The power connector of a motor stands on a small housing that also stores slack in its four leads, each 2 mm thick. Datum: the motor's top seat, z 0 upward; x rearward from the connector's centre, y across.

- Connector: flange 35 square, M3 screws 27 apart both ways, on a 1 mm gasket. Its body is 24 across; solder cups reach 12 below the flange.
- Seat: from x -4.8 to 21.4. M3 threads at x -0.1 and 18.1, y ±25.3. Lead opening 15 x 30, centred on x 9. Blind pocket 11 x 7, 6.5 deep, at x 9, y -22.5.
- Ahead of the seat, the motor's frame lies at z -4.
- Gasket: 21 x 36 round the opening, 1.5 thick.

It must go on one way round only, come off after years in coolant, and stay under 35 high. The leads loop once, with 40 mm to pay out. IP67. Yearly need: 20,000.

A sealed box with a foot, a recess and thick screw places is a die casting in A380. Only the top is faced and the holes drilled and tapped.

The box is 36.2 square. With draft its top is still 35.4, so the connector's flange is fully carried. Inside is a round room 29.6 across at the top, so the leads lie in a loop without corners. At 22.3 high it has room for the solder cups with the loop beside and below them.

The connector's centre lies near the seat's front edge, so the box overhangs the frame. A block fills that overhang down to z -3.3 and leaves 0.7 to the frame.

The foot is 58 wide to reach the screws, and 3.3 thick there. The gasket's recess is 1.2 deep, which squeezes the rubber by 0.3. The screw pattern would allow a half turn, so a 5.5 peg enters the pocket and prevents it. Slots at the edges take a screwdriver for prying.

The part in CadQuery (millimetres):

```python
"""Connector box."""

import math
import cadquery as cq

STOCK = 0.5  # on cast faces that are machined
DRAFT = 1
CORE_DRAFT = 4
CAST_R = 1.5
LEAD = 0.5  # lead-in chamfer
PITCH = {2.5: 0.45, 3: 0.5, 4: 0.7, 5: 0.8, 10: 1.25}
CLEARANCE = {2.5: 2.7, 3: 3.4, 4: 4.5, 5: 5.5}
FRAME_REAR = 97.5
TOWER_X = -13.5
WELL_W = 30
WELL_L = 15
TOWER_POCKET_X = -36
POWER_Z, BOX_W, BOX_H, BOX_R, BOX_SKIRT = 102.3, 36.2, 22.3, 1.5, 3.3
FOOT_FRONT, FOOT_REAR, FOOT_W, FOOT_SEAT, FOOT_H = 98.3, 123.7, 58, 3.3, 5.3
STEP_W, STEP_H, COVE_R, BACK_STEP_H, PRY_W, PRY_H, PRY_DEPTH = 42, 7.4, 2, 10, 9.5, 1.3, 1
BOX_SCREW = 3
BOX_SCREW_Z = (102.2, 120.4)
BOX_SCREW_X = 25.3
BOX_SCREW_ROOM = 3.9
BOX_ROOM = 29.6
BOX_FLOOR = 2.8
GASKET_WEB = 3
GASKET_RECESS = 1.2
BOX_PEG_D, BOX_PEG_L = 5.5, 2.5  # it enters the seat's blind pocket, so that the box seats one way round only
WELL_Z = sum(BOX_SCREW_Z) / 2
POWER_HOLES = 27
POWER_SCREW = 3
POWER_THREAD = 5.5


def slope(angle):
    return math.tan(math.radians(angle))


def quarters(x, y):
    return [(x, y), (-y, x), (-x, -y), (y, -x)]


BOX_HOLES = [(z - POWER_Z, side * BOX_SCREW_X) for z in BOX_SCREW_Z for side in (-1, 1)]
RECEPTACLE_HOLES = quarters(POWER_HOLES / 2, POWER_HOLES / 2)


def rounded_block(x, length, width, radius, height, taper):
    """A drafted block with rounded corners, standing on z = 0."""
    outline = cq.Sketch().rect(length, width).vertices().fillet(radius)
    return cq.Workplane("XY", origin=(x, 0, 0)).placeSketch(outline).extrude(height, taper=taper)


def drill_depth(d, thread):
    """Full-diameter depth of the core hole under a blind thread."""
    return thread + 2 * PITCH[d]


def tapped_hole(d, thread):
    """A tapped hole down from z = 0 that ends in the drill's point."""
    r, floor = (d - PITCH[d]) / 2, drill_depth(d, thread)
    return (
        cq.Workplane("XZ")
        .polyline([(0, 0), (d / 2, 0), (d / 2, -thread), (r, -thread), (r, -floor), (0, -floor - r / slope(59))])
        .close()
        .revolve(360, (0, 0, 0), (0, 1, 0))
    )


WINDOW_AT = WELL_Z - POWER_Z
FOOT_L, FOOT_AT = FOOT_REAR - FOOT_FRONT, (FOOT_FRONT + FOOT_REAR) / 2 - POWER_Z

top = BOX_H + STOCK
back_step = (
    rounded_block(FOOT_AT, FOOT_L, BOX_W - 0.4, 2, BACK_STEP_H, DRAFT)
    .faces(">Z")
    .edges()
    .fillet(CAST_R)
)
box = rounded_block(0, BOX_W, BOX_W, BOX_R, BOX_H, DRAFT)

# The block hangs down over the frame, ahead of the seat
skirt_end = FRAME_REAR - POWER_Z - 0.3
skirt = cq.Sketch().rect(skirt_end + BOX_W / 2, BOX_W).vertices("<X").fillet(BOX_R)
box = box.union(
    cq.Workplane("XY", origin=((skirt_end - BOX_W / 2) / 2, 0, 0))
    .workplane(invert=True)
    .placeSketch(skirt)
    .extrude(BOX_SKIRT, taper=CORE_DRAFT)
)

# Stepped foot
between = BOX_SCREW_Z[1] - BOX_SCREW_Z[0] - 2 * BOX_SCREW_ROOM
for width, height in ((FOOT_W, FOOT_SEAT), (STEP_W, STEP_H)):
    box = box.union(rounded_block(FOOT_AT, FOOT_L, width, 1, height, DRAFT))
box = box.union(back_step)
peg = cq.Solid.makeCone(
    BOX_PEG_D / 2 - LEAD,
    BOX_PEG_D / 2,
    BOX_PEG_L,
    pnt=cq.Vector(WINDOW_AT, TOWER_POCKET_X - TOWER_X, -BOX_PEG_L),
    dir=cq.Vector(0, 0, 1),
)
box = box.union(cq.Workplane(obj=peg))
box = box.union(
    cq.Workplane("XY", origin=(WINDOW_AT, 0, 0)).rect(between, FOOT_W).extrude(FOOT_H, taper=DRAFT)
)
cove_y, cove_z = BOX_W / 2 + COVE_R - 0.5, STEP_H + COVE_R
cove_mid = COVE_R * math.sqrt(0.5)
box = box.union(
    cq.Workplane("YZ", origin=(FOOT_AT, 0, 0))
    .moveTo(-cove_y, STEP_H)
    .lineTo(cove_y, STEP_H)
    .threePointArc((cove_y - cove_mid, cove_z - cove_mid), (cove_y - COVE_R, cove_z))
    .lineTo(-cove_y + COVE_R, cove_z)
    .threePointArc((-cove_y + cove_mid, cove_z - cove_mid), (-cove_y, STEP_H))
    .close()
    .extrude(FOOT_L / 2 - 0.5, both=True)
)

# Slots for prying it off
box = box.cut(
    cq.Workplane("XY")
    .pushPoints([(FOOT_AT, -FOOT_W / 2), (FOOT_AT, FOOT_W / 2)])
    .rect(PRY_W, 2 * PRY_DEPTH)
    .extrude(PRY_H, taper=CORE_DRAFT)
)
box = box.cut(
    cq.Workplane("XY", origin=(-BOX_W / 2, 0, -BOX_SKIRT))
    .rect(2 * PRY_DEPTH, PRY_W)
    .extrude(PRY_H, taper=CORE_DRAFT)
)

# Room for the leads, the gasket's recess and the window in it
box = box.cut(
    cq.Workplane("XY", origin=(0, 0, top))
    .workplane(invert=True)
    .circle(BOX_ROOM / 2)
    .extrude(top - BOX_FLOOR, taper=2)
)
for rim, radius, height in ((GASKET_WEB + 0.3, 3, GASKET_RECESS), (0.2, 1.5, BOX_FLOOR)):
    box = box.cut(rounded_block(WINDOW_AT, WELL_L + 2 * rim, WELL_W + 2 * rim, radius, height, CORE_DRAFT))

box = box.cut(
    cq.Workplane("XY").pushPoints(BOX_HOLES).circle(CLEARANCE[BOX_SCREW] / 2).extrude(FOOT_SEAT)
)
power_hole = tapped_hole(POWER_SCREW, POWER_THREAD).val()
box = box.cut(
    cq.Workplane("XY", origin=(0, 0, BOX_H))
    .pushPoints(RECEPTACLE_HOLES)
    .eachpoint(lambda loc: power_hole.moved(loc), useLocalCoordinates=True)
)

result = box
```
